A spray gun's paint cup is plastic, but it is screwed on and off a metal gun body. This part joins the two. Heights run along the cup's axis from the face of the body's boss.

- Boss: 21 mm across, M16 × 1.5 female thread, 13.5 mm deep, its mouth chamfered to 16.4 mm. Paint leaves by a 5 mm hole below.
- Cup: its neck is 22.6 mm outside at the face and widens to about 33 mm at 10.8 mm. Its floor lies at 9.5 mm, with a 15 mm opening.
- The joint to the boss must hold paint without a loose seal.
- Load: cup and paint weigh 1 kg, centred 75 mm up, in any position, with knocks of ten times that.
- The painter turns the cup by hand, and it must not slip on this part.
- Wetted by paint, ketones and esters.
- Build 20,000 a year.

With the gun on its side the cup bends the neck by 1 kg × 9.81 × 75 mm = 0.74 Nm. At the thread relief, 14 mm outside and 11 mm inside, that is 4.4 MPa, and 44 MPa in a tenfold knock. PP would yield there; 303 stainless has ample reserve and also stands the thinners.

The part is turned from bar, and the cup is moulded round it. A groove, 17 mm in diameter and 2 mm wide, locks it lengthwise. A 23 mm flange at the top spreads the bending load and is knurled so that the cup cannot turn on it. Both leave about 1.8 mm or more of plastic outside.

The 19 mm shoulder seals metal to metal on the boss, and the relief under it lets the thread pull it down fully. The 11 mm bore is over twice as wide as the paint hole below.

The part in OpenSCAD (millimetres):

```openscad
// Cup connector.

$fn = 96;

CONNECTOR_BORE = 11;
CONNECTOR = [[14, -11], [16, -10], [16, 0], [19, 0], [19, 6], [23, 6], [23, 8]];  // its shoulder seals on the boss, its flange is knurled
CONNECTOR_GROOVES = [[14, -2.3, 0], [17, 2, 4]];  // diameter, start, end

eps = 0.01;

// A turned blank from its (diameter, z) corners, less its grooves.
module revolved(outline, grooves = []) {
    bottom = outline[0][1];
    top = outline[len(outline) - 1][1];
    rotate_extrude()
        difference() {
            polygon([[0, bottom], for (p = outline) [p[0] / 2, p[1]], [0, top]]);
            for (g = grooves)
                translate([g[0] / 2, g[1]])
                    square([20, g[2] - g[1]]);
        }
}

module connector() {
    bottom = CONNECTOR[0][1];
    top = CONNECTOR[len(CONNECTOR) - 1][1];
    difference() {
        revolved(CONNECTOR, CONNECTOR_GROOVES);
        translate([0, 0, bottom - eps])
            cylinder(d = CONNECTOR_BORE, h = top - bottom + 2 * eps);
    }
}

connector();
```
